A servo lifts a robot's thumb, and this arm carries its torque from the servo's horn to the thumb's first segment. The thumb's other side turns on a plain pin, so all of the torque, 0.8 N m at most, comes through here.

Datum: where the servo's axis meets the thumb's middle line; x along the thumb, y to the back along that axis; mm.

- Horn: from y -14.4 to -17.6, with a 7 mm hub and two arms, 12 from tip to tip and 4 wide, along x. An M2 screw from the front holds it.
- Thumb segment: flat face at y -9, beginning at x 12.2. Two 2.2 mm screws go in from the front at x 15 and 21, z 4.
- The servo's cradle takes up the space behind y -14.4, out to x 11.2.

The horn must sit without play. Indoors, 40 a year.

The horn's shape has to be copied into the arm as a pocket. Sintered PA12 gives that directly, but not to a tight fit. So the pocket has 0.2 mm of room all round, and six small ribs that stand 0.2 mm into the horn. They crush as the screw draws the horn in, centre it and leave no play. Sintering scatters by about 0.1 mm a side, so ribs that stood only 0.04 mm in could end 0.06 mm short of the horn; these still bite by 0.1 mm in a loose pocket. In a tight one they stand 0.3 mm in, but at the pocket's mouth they taper back by as much, so the horn still starts.

At 0.8 N m the ribs on the arms' flanks, 4 mm from the axis, see about 0.8 / 0.008 = 100 N on each arm. Half of each rib meets the rounded end of the horn's arm, which narrows its hold. The ribs have a radius of 1.5 mm. Crushed by 0.1 mm, as in a loose pocket, such a rib bears on about 0.95 x 2.6 = 2.47 mm², or 40 MPa. The nylon yields at about 45 MPa, so it holds. With a radius of 1 mm it would bear on about 0.80 x 2.6 = 2.08 mm², or 48 MPa, and full torque would work the horn loose. Crushed by only 0.04 mm, that smaller rib would bear on about 0.51 x 2.5 = 1.28 mm², or 78 MPa.

The arm steps back from the horn to the thumb's face, round the cradle. It is a rounded bar about 13 mm wide, so little catches on it. At the thumb the nylon under the screw heads is 4 mm thick. If the two screws, 6 mm apart, carried the torque alone, each would see 133 N, or 133 / (2.2 x 4) = 15 MPa on the nylon. Each head has a flat seat.

The part in build123d (millimetres):

```python
"""Thumb arm. The rounded arm from the lift servo's horn to the thumb, drawn from the brief's datum."""

from build123d import *

BOTTOM = (Align.CENTER, Align.CENTER, Align.MIN)
THROUGH = 40  # length of a cut that goes right through
LEAD_IN = 0.3
HEAD_ROOM = 4.6
M2_CLEAR = 2.4
HORN_Z, HORN_T, HORN_HUB, HORN_REACH, HORN_ARM, HORN_WALL, HORN_PLAY = 10.4, 3.2, 7, 6, 4, 1.4, 0.2  # a double horn, cut short
CRUSH_R, CRUSH_TIGHT, CRUSH_LEAD = 1.5, 0.2, 0.8  # six crush ribs centre the horn in its sintered pocket and take its torque; its screw draws it in
LIFT_EARS_Y = -4
ROOT_R = 11.2
ARM_FACE, ARM_SEAT, ARM_SCREWS = -9, -13, ((15, 4), (21, 4))  # y, y, (x, z)


def section(z, width, front, back, full):
    """A rounded outline across the arm; full runs from 0.55 (an ellipse) to 1 (nearly square)."""
    mid, half = (front + back) / 2, width / 2
    with BuildSketch(Plane.XY.offset(z)) as outline:
        with BuildLine():
            for x in (-half, half):
                for y in (front, back):
                    Bezier((x, mid), (x, mid + (y - mid) * full), (x * full, y), (0, y))
        make_face()
    return outline.sketch


def facing(x, y, z, way):
    """A place on a face that looks along y (way 1) or against it (way -1)."""
    return Location(Plane((x, y, z), (1, 0, 0), (0, way, 0)))


def pair(place):
    return [(-place[0], place[1]), place]


def horn_outline(plane, play=0):
    with BuildSketch(plane) as horn:
        Circle(HORN_HUB / 2 + play)
        SlotOverall(2 * (HORN_REACH + play), HORN_ARM + 2 * play)
    return horn.sketch


def horn_pocket(plane):
    """The room for a horn that goes in along the plane's normal, with a rib on each flank and each end of its arms."""
    arm_end, off = HORN_REACH - HORN_ARM / 2, HORN_ARM / 2 + CRUSH_R - CRUSH_TIGHT
    with BuildPart() as pocket:
        extrude(horn_outline(Plane.XY, HORN_PLAY), amount=HORN_T)
        with Locations(*pair((arm_end, off)), *pair((arm_end, -off)), *pair((arm_end + off, 0))):
            Cone(CRUSH_R - LEAD_IN, CRUSH_R, CRUSH_LEAD, align=BOTTOM, mode=Mode.SUBTRACT)
            with Locations((0, 0, CRUSH_LEAD)):
                Cylinder(CRUSH_R, HORN_T, align=BOTTOM, mode=Mode.SUBTRACT)
    return Location(plane) * pocket.part


inner = LIFT_EARS_Y - HORN_Z
along = Location(Plane((0, 0, 0), (0, 0, -1), (1, 0, 0)))
rows = [(-8, 9, -19, -7, 0.72, 0), (0, 12.6, -20.8, -6, 0.78, 0), (8, 13, -20.4, -4, 0.78, 1.4), (16, 12.8, -17.6, -1, 0.78, 3.2), (24, 10.5, -12, 1, 0.74, 4)]
with BuildPart() as arm:
    loft([along * Pos(-rise, 0, 0) * section(*row) for *row, rise in rows])
    with BuildSketch():
        Polygon((-10, inner), (ROOT_R, inner), (ROOT_R, ARM_FACE), (30, ARM_FACE), (30, 5), (-10, 5), align=None)
    extrude(amount=THROUGH, both=True, mode=Mode.SUBTRACT)
    add(horn_pocket(Plane.XZ.offset(-inner)), mode=Mode.SUBTRACT)
    with Locations(facing(0, inner - HORN_T - HORN_WALL, 0, -1) * Rot(0, 0, 45), *[facing(x, ARM_SEAT, z, -1) for x, z in ARM_SCREWS]):
        Cylinder(HEAD_ROOM / 2, 10, align=BOTTOM, mode=Mode.SUBTRACT)
        Hole(M2_CLEAR / 2, 5)

result = arm.part
```
